Two arms of one pattern hang from a camera gimbal's pan disc and hold the head between them. 200 a year.

Datum: tilt axis, at the arm's inner face; y up, z outward.
- Disc: flat on the inner face, up to y = 42; two 2.2 mm tapping screws at (±8, 37).
- Tilt motor or bearing pin: 25 mm across, on the inner face; M2 threads at (0, −10.5) and (±9.1, 5.25).
- A harness of three 1.1 mm leads comes out of the disc at y = 35.5. One ends at the motor's case, and two enter its hollow shaft on the axis. It must not touch the head, which turns 1 mm away.
- A 2 mm pin on the head, 15 mm from the axis, reaches 2.5 mm past the inner face. With the head level it stands straight ahead of the axis, at (15, 0) on its arm. It must stop 2° beyond a travel from 90° down to 25° up.
- Motor torque at most 0.05 N m.
- Thickness at most 7.5 mm, screw heads included; rain.

Loads are tiny: the stop pin presses with 0.05 N m over 15 mm, about 3 N. What matters is that leads, stop and screws all fit in one thin plate. I mill it from 6061 from both faces and anodise it.

The plate is 6.5 mm thick, round about the tilt axis at 17.5 mm radius, and runs straight up to y = 42. A channel in the inner face, 6 mm wide and 4.5 mm deep, takes the harness from disc to shaft, and 2 mm of metal still covers it. It lies open toward the head for 19.5 mm, from the disc's underside at y = 32 to the motor's rim at y = 12.5. Left empty, that stretch lets the leads spring out, and rain run down it into the motor's shaft, or on the other arm into the bearing pin, which is hollow too. So once the arms are on the disc and the leads are laid, I have it filled flush with neutral-cure silicone, on both arms, about 0.5 ml in each. It is a non-sag paste and goes no further than the rim, since the two leads in the shaft must stay free to twist as the head tilts.

The stop is a curved track 2.8 mm wide and 2.8 mm deep, so the pin clears its floor by 0.3 mm. The track's ends catch the pin 2° past each end of travel. Both arms have track and channel, so one pattern fits either side.

Screw heads sink 2.5 mm into the outer face, whose edge is rounded to 3 mm.

The part in FreeCAD (millimetres):

```python
"""Yoke arm. Drawn flat, its inner face on z = 0 and its top toward +y."""

import math
import FreeCAD as App
import Part
from FreeCAD import Vector

CLEAR = {2: 2.4, 2.5: 2.9, 3: 3.4, 4: 4.5, 5: 5.5}
HEAD_BORE = {2: 4.4, 2.5: 5, 3: 6, 4: 8}
DISC_Z = 32
DISC_TOP = 42
YOKE_IN, YOKE_OUT, YOKE_R, YOKE_EDGE, YOKE_SCREW, YOKE_SCREW_Z, YOKE_SEAT = 25.5, 32, 17.5, 3, 8, 37, 2.5
CASE_SCREW_R = 10.5
MOTOR_SCREWS = (90, 210, 330)
HOLLOW = 5
TILT_RANGE = (-90, 25)
OVERRUN = 2
TILT_PIN_D = 2
TILT_PIN_R = 15
TILT_SLOT_W = 2.8
TILT_SLOT_DEPTH = 2.8


def polar(r, degrees):
    return Vector(r * math.cos(math.radians(degrees)), r * math.sin(math.radians(degrees)), 0)


def line(a, b):
    return Part.LineSegment(a, b).toShape()


def arc(a, b, c):
    return Part.Arc(a, b, c).toShape()


def bores(d, points, z0, z1):
    """Upright holes from one height to another."""
    return [Part.makeCylinder(d / 2, z1 - z0, Vector(p.x, p.y, z0)) for p in points]


def ring(r):
    return [polar(r, a) for a in MOTOR_SCREWS]


DUCT_Z = DISC_Z + 3.5


def yoke_outline():
    r = 4
    x, y = YOKE_R - r, DISC_TOP - r
    right, left = Vector(YOKE_R, 0, 0), Vector(-YOKE_R, 0, 0)
    return Part.Face(Part.Wire([
        arc(left, Vector(0, -YOKE_R, 0), right),
        line(right, Vector(YOKE_R, y, 0)),
        arc(Vector(YOKE_R, y, 0), Vector(x, y, 0) + polar(r, 45), Vector(x, DISC_TOP, 0)),
        line(Vector(x, DISC_TOP, 0), Vector(-x, DISC_TOP, 0)),
        arc(Vector(-x, DISC_TOP, 0), Vector(-x, y, 0) + polar(r, 135), Vector(-YOKE_R, y, 0)),
        line(Vector(-YOKE_R, y, 0), left),
    ]))


def yoke_screws():
    return [Vector(p.x, -p.y, 0) for p in ring(CASE_SCREW_R)] + [
        Vector(x, YOKE_SCREW_Z, 0) for x in (YOKE_SCREW, -YOKE_SCREW)]


def yoke_duct(depth):
    """The harness's channel. Between disc and motor it is filled flush with silicone at assembly, on both arms."""
    width, length = HOLLOW + 1, DUCT_Z + HOLLOW + 1
    duct = Part.makeBox(width, length, depth, Vector(-width / 2, (DUCT_Z - length) / 2, 0))
    upright = [e for e in duct.Edges if abs(e.CenterOfMass.z - depth / 2) < 0.01]
    return duct.makeFillet(2.9, upright)


def tilt_slot():
    """The track of the head's stop pin."""
    more = OVERRUN - math.degrees((TILT_SLOT_W - TILT_PIN_D) / 2 / TILT_PIN_R)
    first, last = TILT_RANGE[0] - more, TILT_RANGE[1] + more
    middle = (first + last) / 2
    r = TILT_SLOT_W / 2
    inner, outer = TILT_PIN_R - r, TILT_PIN_R + r
    return Part.Face(Part.Wire([
        arc(polar(outer, first), polar(outer, middle), polar(outer, last)),
        arc(polar(outer, last), polar(TILT_PIN_R, last) + polar(r, last + 90), polar(inner, last)),
        arc(polar(inner, last), polar(inner, middle), polar(inner, first)),
        arc(polar(inner, first), polar(TILT_PIN_R, first) + polar(r, first - 90), polar(outer, first)),
    ]))


YOKE_T, YOKE_DUCT = YOKE_OUT - YOKE_IN, 4.5

yoke = yoke_outline().extrude(Vector(0, 0, YOKE_T))
yoke = yoke.makeFillet(YOKE_EDGE, [e for e in yoke.Edges if e.CenterOfMass.z > YOKE_T - 0.01])
yoke = yoke.cut(yoke_duct(YOKE_DUCT))
yoke = yoke.cut(tilt_slot().extrude(Vector(0, 0, TILT_SLOT_DEPTH)))
yoke = yoke.cut(bores(CLEAR[2], yoke_screws(), 0, YOKE_T))
yoke = yoke.cut(bores(HEAD_BORE[2], yoke_screws(), YOKE_T - YOKE_SEAT, YOKE_T))

result = yoke
Part.show(result)
```
